A chain guard on a planter has two sheet plates, one on either side of the chain. This part holds them apart and lets the outer one come off for service.

- The plates' facing sides are 21 mm apart.
- One end is welded to the fixed plate, which is 1.5 mm thick.
- At the other end an M5 x 10 screw comes through the removable plate, also 1.5 mm thick, from outside.
- The chain's two runs pass on either side, the nearer one about 20 mm from the part's axis.
- It carries only the guard's weight and an occasional knock. Mud and water get in.
- 300 a year.

The load is small, so this is a piece of 12 mm round S235 bar, sawn to 21 mm and tapped at one end. At 12 mm it stays about 14 mm clear of the chain, gives the removable plate a seat round the screw and leaves 3.5 mm of wall outside the M5 thread.

The screw reaches 8.5 mm in. The thread is 14 mm deep, so the screw never bottoms before the plate is tight, even with some dirt in the hole.

The hole is blind. Its drill point ends over 3 mm short of the other face, so the welded end stays solid and water cannot reach the thread from behind. The thread is masked when the guard is painted.

The model, in OpenSCAD:

```openscad
// Back plate post.

$fn = 96;

FEED_GUARD_Y = [75, 96];

d = 12;
length = FEED_GUARD_Y[1] - FEED_GUARD_Y[0];
thread = 5;
pitch = 0.8;
thread_depth = 14;
eps = 0.01;

// Blind thread down from z = 0, drilled three pitches deeper.
module tapped(d, pitch, depth) {
    core = round(10 * (d - pitch)) / 10;
    floor_z = -depth - 3 * pitch;
    rotate_extrude()
        polygon([
            [0, eps],
            [0, floor_z - 0.3 * core],
            [core / 2, floor_z],
            [core / 2, -depth],
            [d / 2, -depth],
            [d / 2, eps]
        ]);
}

difference() {
    cylinder(d = d, h = length);
    translate([0, 0, length])
        tapped(thread, pitch, thread_depth);
}
```
